Without side discs a toothed belt walks off its pulley. Two of these discs go on each pulley of a linear axis, one at either end.

- Seat on the aluminium pulley: 23 mm diameter, 1.3 mm long; 0.5 mm of that length must stay free to hold the disc.
- Behind the disc the pulley is 29.1 mm across its tooth tips and 24.8 across the roots.
- The belt is 15 mm wide between discs 16.4 apart, and its back runs at 32.6 mm diameter. It must enter without its edge catching.
- Room: 38 mm diameter; 1.8 mm outward from the face towards the belt.
- Speed 630 rpm, light side rubbing, indoors with no later painting.
- 6,000 a year.

This is a thin round disc needed 6,000 times a year, so I stamp it from 0.8 mm galvanised strip. The zinc saves a separate coating, and 0.8 leaves the 0.5 mm of seat that holding it needs. A compound die pierces and blanks in one stroke, which keeps the rim true to the 23.1 bore.

At 34 mm the rim stands 0.7 above the belt's back. A flat disc would meet the entering belt with a square edge. I therefore flare the rim outward by 10 degrees in a second die, starting at 29.5 mm, just outside the tooth tips. The inner part stays flat against the pulley.

The flare moves the edge out by 0.4, so the whole disc takes about 1.2 of the 1.8 mm available.

The model, in build123d:

```python
"""Pulley flange."""

import math
from build123d import *

FLANGE_D, FLANGE_T, FLANGE_SEAT_D, FLANGE_PLAY = 34, 0.8, 23, 0.1
FLARE_D, FLARE = 29.5, 10  # outside the teeth the flanges flare by 10 degrees, ISO 5294


def tan(degrees):
    return math.tan(math.radians(degrees))


def flange_faces(inside, outside):
    """The face toward the belt and the back of a flange, as (radius, z) from inside to outside."""
    bend, back_bend = FLARE_D / 2, FLARE_D / 2 - FLANGE_T * tan(FLARE / 2)
    return [[(inside, z), (r, z), (outside, z + (outside - r) * tan(FLARE))] for r, z in ((bend, 0), (back_bend, FLANGE_T))]


face, back = flange_faces((FLANGE_SEAT_D + FLANGE_PLAY) / 2, FLANGE_D / 2)
with BuildPart() as flange:
    with BuildSketch(Plane.XZ):
        Polygon(*face, *reversed(back), align=None)
    revolve(axis=Axis.Z)

result = flange.part
```
